Design the conductor that joins two neighbouring 12 V battery blocks in series where their terminals lie 278 mm apart, give or take 2 mm. Each terminal is a flat face of 20 mm diameter with an M8 thread, 5 mm above the lid, and valve caps 2 mm high lie on the lid between them; a rubber cap covers each end, with a round room of 14.5 mm radius about the terminal's axis and a mouth 25.6 mm wide, which is open below and reaches 4.3 mm above the terminal's face. It carries 250 A for ten minutes in a room of up to 40 C, and people work above it with spanners while the blocks are live, at up to 115 V across a tray. The yearly need is 8,000.

The link needs low resistance, some give in its length and protection from a dropped spanner.

- **Section:** 25 x 4 mm of ETP copper carries 250 / 100 = 2.5 A/mm² between the slots. Even without cooling, ten minutes at that density warm it by only about 20 K.
- **Form:** a flat, straight bar 300 mm long. The terminals hold it 3 mm above the valve caps, so it needs no bends and can be stamped from strip.
- **Slots:** 10.4 x 8.4 mm, lengthwise. They take up the 2 mm of variation, so the bolts don't strain the terminals.
- **Ends:** 11 mm past the slot's centre covers the terminal's face. The corners are cut off by 5 mm: a square corner would lie 16.7 mm from the axis, outside the cap's 14.5 mm.
- **Finish:** tumbled to take off burrs, then tinned for lasting contact. Epoxy, 0.25 mm thick, covers the bar between its ends and still passes the caps' mouths.

The model, in build123d:

```python
"""Long link."""

from build123d import *

BLOCK_W = 169
ROW_GAP = 15
POLE_Y = 47
ROW_PITCH = BLOCK_W + ROW_GAP
LINK_W, LINK_T, LINK_END, LINK_CORNER, LINK_HOLE = 25, 4, 11, 5, 8.4  # lug M8
LINK_PLAY = 2  # each hole is a slot, so that a link doesn't strain the poles
LONG_LINK = ROW_PITCH + 2 * POLE_Y
span = LONG_LINK

with BuildPart() as bar:
    with BuildSketch() as outline:
        Rectangle(span + 2 * LINK_END, LINK_W)
        chamfer(outline.vertices(), LINK_CORNER)
        with GridLocations(span, 0, 2, 1):
            SlotCenterToCenter(LINK_PLAY, LINK_HOLE, mode=Mode.SUBTRACT)
    extrude(amount=LINK_T)

result = bar.part
```
